A patient holds a stop button in the hand during treatment. The button sits in the end of a tapered grip, and this cap closes the grip and carries the button.

The grip's end is 30 mm in diameter, with an M24 × 1.5 internal thread 10 mm deep. The switch has an M12 barrel, a 19 mm bezel that rests outside, and a hexagon nut inside, 14 mm across flats and 2.5 mm thick. Switch and cap go together on the bench; the cap is then screwed into the grip. It must come off again to change the switch.

The button works at about 5 N, though a frightened patient will squeeze harder. The cap is handled by every patient and wiped afterwards, so no sharp edges. 20 a year.

Everything about this cap is round, so it is turned, from acetal: smooth in the hand, unharmed by wiping with soap or alcohol, and good at holding a fine thread. Chlorine bleach attacks it, so it must not be wiped with that.

The flange is 30 mm across to run flush with the grip, 3 mm thick under the switch's bezel, with a 1 mm chamfer where fingers meet it. The switch's barrel passes through a 12.2 mm hole.

Behind the flange an 8 mm spigot carries the M24 × 1.5 thread. Its first 2.5 mm are relieved to 22 mm, so the threading tool runs out freely and the flange seats flat on the grip. That leaves 5.5 mm of thread, nearly four turns, and the spigot stays 2 mm short of the thread's end in the grip.

The spigot is bored to 19 mm. The switch's nut measures 16.2 mm over its corners, so it turns freely inside, and 1.5 mm of wall remains at the relief. The nut lies 5.5 mm deep with 1.4 mm round its corners, which is too little for an ordinary 14 mm socket, about 20 mm outside. Tighten it with a tubular spanner, turned down to 18.5 mm outside if need be.

The part in build123d (millimetres):

```python
"""Grip cap."""

import functools
from build123d import *

ON, UNDER = (Align.CENTER, Align.CENTER, Align.MIN), (Align.CENTER, Align.CENTER, Align.MAX)
GRIP_D = 30
GRIP_THREAD = 24
CAP_T, CAP_EDGE, CAP_SPIGOT, CAP_BORE, CAP_HOLE = 3, 1, 8, 19, 12.2
THREAD_RELIEF = (22, 2.5)


@functools.cache
def make_grip_cap():
    with BuildPart() as cap:
        Cylinder(GRIP_D / 2, CAP_T, align=ON)
        chamfer(cap.edges().sort_by(Axis.Z)[-1], CAP_EDGE)
        Cylinder(THREAD_RELIEF[0] / 2, THREAD_RELIEF[1], align=UNDER)
        with Locations((0, 0, -THREAD_RELIEF[1])):
            Cylinder(GRIP_THREAD / 2, CAP_SPIGOT - THREAD_RELIEF[1], align=UNDER)
        Cylinder(CAP_BORE / 2, CAP_SPIGOT, align=UNDER, mode=Mode.SUBTRACT)
        Hole(CAP_HOLE / 2)
    return cap.part


result = make_grip_cap()
```
